Fix a camera's glass window into a white housing, and keep the white edge round the lens out of sight.

The window is a disc 9.6 mm across. It lies in a round seat of 9.8 mm, and its back should stand 0.2 mm above the seat's floor. In the middle of that floor is a 7 mm hole for the lens barrel, which is 6.6 mm across and ends 0.3 mm below the floor. The lens itself has a radius of 0.7 mm, 0.4 mm below the floor, and sees 120 degrees; nothing may enter that view. The window carries only its own weight and a wiping finger. Use is indoors, and 20,000 are needed each year.

One ring can bond and mask at once if it is black. I use double-sided PET film, 0.2 mm thick, which sets the window's height and keeps a clean cut edge that shows through the glass. It is die-cut.

The outside matches the window at 9.6 mm. The inside is 5 mm, so the film reaches 1 mm over the edge of the 7 mm hole all round and, seen from straight ahead, hides both the white plastic and the gap round the barrel. The view from the side sets this size. The film lies 0.3 mm ahead of the barrel; with an inside of 6.4 mm it would overlap it by only 0.1 mm, and from about 18° off the axis (tan 18° = 0.1 / 0.3) the hole's white wall would show. At 5 mm the overlap is 0.8 mm, which hides the wall up to about 69°, or 56° at the barrel's four notches for the focusing key, where the overlap is 0.45 mm.

The view stays free. The film's front is 0.6 mm ahead of the lens, where a 120 degree view has a radius of 0.7 + 0.6 x tan 60° = 1.74 mm, against the ring's 2.5. On the floor the bonded width is (9.6 - 7) / 2 = 1.3 mm.

The model, in build123d:

```python
"""Window tape."""

from build123d import *

WINDOW_D = 9.6
MASK_D, MASK_T = 5, 0.2  # overlaps the barrel by 0.8, to hide the hole's white wall from the side too
outside = WINDOW_D
inside = MASK_D
thickness = MASK_T

with BuildPart() as ring:
    with BuildSketch():
        Circle(outside / 2)
        Circle(inside / 2, mode=Mode.SUBTRACT)
    extrude(amount=thickness)

result = ring.part
```
